- Carries one of two rows of magnets in a servo motor and returns their flux. The field in it is nearly steady.
- Datum: shaft axis and the middle of the core's length.
- Shaft: 35.04 diameter; a 6 wide key stands 2.5 proud and serves both cores.
- Magnets: eight, evenly spaced, each 42° wide and 12.5 long, with an inside radius of 36.05 and edges 1 thick. They are bonded on and must be placed without a jig.
- The two rows must stand 7.5° apart, to cancel cogging.
- Peak torque is 7.16 N m over both cores, at up to 3000 rpm.
- 40,000 cores a year.

A steady field makes few eddy currents, so the core need not be laminated. It is pressed from iron powder and sintered, which gives ribs and keyway without cutting; only the bore is finished and chamfered.

The outside is 72 mm and the length 12.5 mm, to match the magnets. Between neighbours there are 3°, or 1.9 mm, and a rib 1.6 mm wide stands in each gap. It is 0.8 mm high, below the magnet's 1 mm edge, and sets the spacing by itself.

The keyway lies 3.75° off the middle of a pole. Turn one core over and its poles move to the other side of the key, so two equal cores give the 7.5° step from a single die.

The bore is 35 mm, a press fit on the shaft, with the key as a safeguard. The keyway is 2.8 mm deep and clears the key's top by 0.3 mm.

The part in CadQuery (millimetres):

```python
"""Rotor core."""

import cadquery as cq

BOND = 0.1
LEAD_IN = 0.5
CORE_SEAT_D = 35
CORE_KEY = (6, 6, 20)
CORE_KEYWAY = 2.8
POLES, SKEW, CORE_D, CORE_L, CORE_RIB_W, CORE_RIB_H = 8, 7.5, 72, 12.5, 1.6, 0.8


def section(points, plane="XZ"):
    """A closed outline."""
    return cq.Workplane(plane).polyline(points).close()


def core_body(bore=CORE_SEAT_D):
    """The keyway lies half the skew off a pole, so that a core turned over carries the second row."""
    rib = cq.Workplane("XY").box(2 * CORE_RIB_H, CORE_RIB_W, CORE_L).edges("|Z").fillet(0.3).val()
    ribs = (
        cq.Workplane("XY")
        .polarArray(CORE_D / 2, 180 / POLES + SKEW / 2, 360, POLES)
        .eachpoint(lambda loc: rib.moved(loc))
    )
    keyway = (
        cq.Workplane("XY")
        .box(CORE_KEY[0] + BOND, 2 * CORE_KEYWAY, CORE_L)
        .edges("|Z")
        .fillet(0.3)
        .translate((0, CORE_SEAT_D / 2, 0))
    )
    return (
        cq.Workplane("XY")
        .circle(CORE_D / 2)
        .extrude(CORE_L / 2, both=True)
        .union(ribs)
        .cut(cq.Workplane("XY").circle(bore / 2).extrude(CORE_L / 2, both=True))
        .cut(keyway)
    )


core = core_body()
for way in (1, -1):
    lead_in = section([
        (0, way * CORE_L / 2),
        (CORE_SEAT_D / 2 + LEAD_IN, way * CORE_L / 2),
        (0, way * (CORE_L / 2 - CORE_SEAT_D / 2 - LEAD_IN)),
    ]).revolve(360, (0, 0, 0), (0, 1, 0))
    core = core.cut(lead_in)

result = core
```
